- One half of the metal screen round the joints of a video plug. Two halves close from above and below; 20,000 halves a year.
- Datum: front of the connector flange, y to the rear, cable axis at z = 0.
- Connector body: 18.6 x 10, from y = 0.9 to 5, solderable.
- Insulating filler inside: 18.4 x 9.8, ending at y = 27.5. Between y = 23.0 and 25.3 it is only 10 wide.
- Cable braid: 5.5 diameter, folded back on the jacket. A hexagonal ferrule, 5.2 across flats inside once crimped, squeezes it from y = 28.5 to 34.5 and must make contact with the screen.
- A soft hood is moulded over the outside and must be anchored to the screen against a 40 N pull.
- Screw bores on each side begin at x = ±10.9.

Both halves can be the same part, turned over, if each has one side wall set out by a metal thickness. That wall laps outside its partner by 2 mm and the other laps inside, so one progressive die makes the whole screen. The strip is brass, 0.3 mm thick, tinned so that it solders to the connector body over 4.1 mm of length.

The roof, two sides and half a rear wall are folded with 0.3 mm inside radii, and the corners are relieved so that the bends don't meet. A tab 2.8 mm wide turns out of the rear wall and lies along the braid to y = 34.5, where the ferrule crimps it.

Two windows, 3 x 2.2 mm, sit at x = ±6.9, y = 24.15, where the filler is narrow. The hood flows through both halves there and forms posts. At 40 N, the four window edges press on them with 40 / (4 x 3 x 0.3) = 11 MPa, which should be tested.

The model, in FreeCAD:

```python
"""Shield cap."""

import FreeCAD as App
import Part
from FreeCAD import Vector

FLANGE_H = 0.9
BACK_SHELL = (18.6, 10)
CAP_T, CAP_R, CAP_Y, CAP_RELIEF, CAP_LAP = 0.3, 0.3, 28, 0.6, 2
CAP_WINDOW, CAP_WINDOW_R, CAP_WINDOWS = (3, 2.2), 0.5, [(side * 6.9, 24.15) for side in (-1, 1)]  # the hood runs through both caps here, where the filler is narrow
BRAID_D = 5.5
CRIMP_AF = 5.2
CRIMP_END = 34.5
CAP_TAB_W = 2.8
CAP_TAB_Z = CRIMP_AF / 2 - CAP_T
HOOD = (34.5, 15.5)

X, Y, Z = Vector(1, 0, 0), Vector(0, 1, 0), Vector(0, 0, 1)


def rounded_box(corner, size, axis, r):
    """A box with its four edges along the axis rounded."""
    box = Part.makeBox(size.x, size.y, size.z, corner)
    edges = [e for e in box.Edges if e.tangentAt(e.FirstParameter).cross(axis).Length < 1e-6]
    return box.makeFillet(r, edges)


def sleeve(corner, size, axis):
    """A rounded rectangular tube of the sheet's thickness, size measured outside."""
    inset = (Vector(1, 1, 1) - axis) * CAP_T
    outer = rounded_box(corner, size, axis, CAP_R + CAP_T)
    inner = rounded_box(corner + inset, size - inset * 2, axis, CAP_R)
    return outer.cut(inner)


def cap_roof(y0, y1):
    """A cap's roof and sides. One side stands a thickness further out, and laps over the other cap."""
    size = (BACK_SHELL[0] + 3 * CAP_T, BACK_SHELL[1] + 2 * CAP_T)
    below = Part.makeBox(
        HOOD[0], 2 * CRIMP_END, HOOD[1],
        Vector(-HOOD[0] / 2, -CRIMP_END, -CAP_LAP / 2 - HOOD[1]),
    )
    corner = Vector(-CAP_T / 2 - size[0] / 2, y0, -size[1] / 2)
    return sleeve(corner, Vector(size[0], y1 - y0, size[1]), Y).cut(below)


def cap_windows():
    size = Vector(CAP_WINDOW[0], CAP_WINDOW[1], 2 * BACK_SHELL[1])
    return [
        rounded_box(Vector(wx, wy, 0) - size * 0.5, size, Z, CAP_WINDOW_R)
        for wx, wy in CAP_WINDOWS
    ]


x, z, bend = BACK_SHELL[0] / 2, BACK_SHELL[1] / 2, CAP_R + CAP_T

# back wall
wall_x = x - CAP_R - CAP_RELIEF
back_wall = sleeve(
    Vector(-wall_x, CAP_Y - 10, -z - CAP_T), Vector(2 * wall_x, 10, 2 * (z + CAP_T)), X
)
back_wall = back_wall.common(
    Part.makeBox(BACK_SHELL[0], 4, 2 * z, Vector(-x, CAP_Y - 4, 0))
)
braid_h = CAP_TAB_Z + bend + CAP_T
back_wall = back_wall.cut(
    Part.makeBox(
        BRAID_D, 2 * CRIMP_END, 2 * braid_h, Vector(-BRAID_D / 2, -CRIMP_END, -braid_h)
    )
)

# tab, bent out of the back wall to lie on the braid
tab = sleeve(
    Vector(-CAP_TAB_W / 2, CAP_Y - CAP_T, CAP_TAB_Z), Vector(CAP_TAB_W, 20, 20), X
).common(Part.makeBox(BACK_SHELL[0], CRIMP_END, z - CAP_R, Vector(-x, 0, 0)))

roof = cap_roof(FLANGE_H, CAP_Y - bend - CAP_RELIEF)  # roof with its two sides

result = back_wall.fuse(tab).fuse(roof)
for window in cap_windows():
    result = result.cut(window)
result = result.removeSplitter()

Part.show(result)
```
